Six plastic sleeves hang in a centrifuge rotor, and a part that turns with it at up to 4,000 rpm must carry their undersides at a standstill, with under 1 degree of droop, and shed spilled sample clear of a motor tower, 43 mm in radius, whose top lies 25 mm below the datum. That datum is the hub's steel seat, 27 mm across, with a 12 mm spigot and a 3 mm pin at radius 8 mm; the rotor is clamped 1 mm above it with about 2,500 N. The sleeves' axes tilt 45 degrees, 60 degrees apart, and meet 53.3 mm above the datum, and each sleeve tapers from 24.4 mm across, 52 mm from that point, to 23 mm at 127 mm, and weighs 36 g full; 20,000 parts a year are wiped with 70% ethanol.

One shallow cone does both jobs: its rim carries the sleeves and its slope sheds the drips. It is blanked and drawn from aluminium 5052-H32, which doesn't rust and weighs about 25 g, where steel would weigh 72 g. The sheet is 1 mm thick, as that is the gap between seat and rotor.

The rim has a radius of 52 mm, so drips fall 9 mm outside the tower's top. It lies 16.9 mm below the flat middle, about 0.3 mm short of a straight sleeve. At rest a sleeve sinks onto it after less than 1 degree; in a run the rim stays clear of it.

The flat middle is about 28 mm across and covers the whole 27 mm seat, so the clamping force doesn't reach the bend. A 12.1 mm hole fits over the spigot, with a 3.2 mm notch for the pin. Spinning loads the rim with 2,680 × (419 × 0.052)² = 1.3 MPa.

The part in OpenSCAD (millimetres):

```openscad
// Sleeve rest. It is drawn with z = 0 at the top of its flat middle, 1 mm above the hub's seat.
// BOWL_Z, where the sleeves' axes meet, and the other heights in _Z count from the bench.

$fn = 180;

TILT = 45;
SPIN_R = 100;
BOWL_Z = 221;
FLOOR_R = 20;
ROTOR_T = 3;
BEND_R = 4;
BORE = 20.4;
SLEEVE_DEPTH = 87;
SLEEVE_WALL = 1.3;
SLEEVE_TAPER = 0.7;
FLANGE_D = 27.5;
FLANGE_T = 1.5;
SLEEVE_PLAY = 0.3;
REST_R = 52;
REST_FLAT = 15;
REST_T = 1;
SPIGOT_D = 12;
DRIVE_AT = 8;
DRIVE_D = 3;
BALL = (SPIN_R - BORE / 2) / sin(TILT);  // along a tube, from the bowl's centre to that of the sleeve's round end
MOUTH = BALL + BORE / 2 - SLEEVE_DEPTH;  // the same, to its mouth
BOWL_R = sqrt(pow(MOUTH + FLANGE_T, 2) + pow(FLANGE_D / 2, 2));
FLOOR_ANGLE = asin(FLOOR_R / (BOWL_R - BEND_R));
FLOOR_Z = BOWL_Z - (BOWL_R - BEND_R) * cos(FLOOR_ANGLE) - BEND_R;
SEAT_Z = FLOOR_Z - ROTOR_T - REST_T;
REST_BORE = SPIGOT_D + 0.1;
SLEEVE_R = BORE / 2 + SLEEVE_WALL;

BEND_STEPS = 12;
eps = 0.01;

// With a notch for the drive pin.
module spigot_hole(diameter) {
    circle(d = diameter);
    hull()
        for (x = [0, DRIVE_AT + 0.1])
            translate([x, 0])
                circle(d = DRIVE_D + 0.2);
}

// A round pressing, from the lines of its two faces.
module dish(upper, lower) {
    rotate_extrude()
        polygon(concat(upper, [for (i = [len(lower) - 1 : -1 : 0]) lower[i]]));
}

function rest_line(depth) =
    let (
        reach = SLEEVE_R + SLEEVE_TAPER / 2 + SLEEVE_PLAY,
        rim = [REST_R, BOWL_Z - SEAT_Z - REST_T - (reach + REST_R * cos(TILT)) / sin(TILT)],
        fall = atan2(-rim[1], REST_R - REST_FLAT),
        bend = [REST_FLAT - BEND_R * tan(fall / 2), -BEND_R],
        r = BEND_R - depth
    )
    concat(
        [[0, -depth]],
        [for (i = [0 : BEND_STEPS])
            let (a = fall * i / BEND_STEPS)
            bend + r * [sin(a), cos(a)]],
        [rim - [0, depth / cos(fall)]]
    );

difference() {
    dish(rest_line(0), rest_line(REST_T));
    translate([0, 0, -REST_T - eps])
        linear_extrude(height = REST_T + 2 * eps)
            spigot_hole(REST_BORE);
}
```
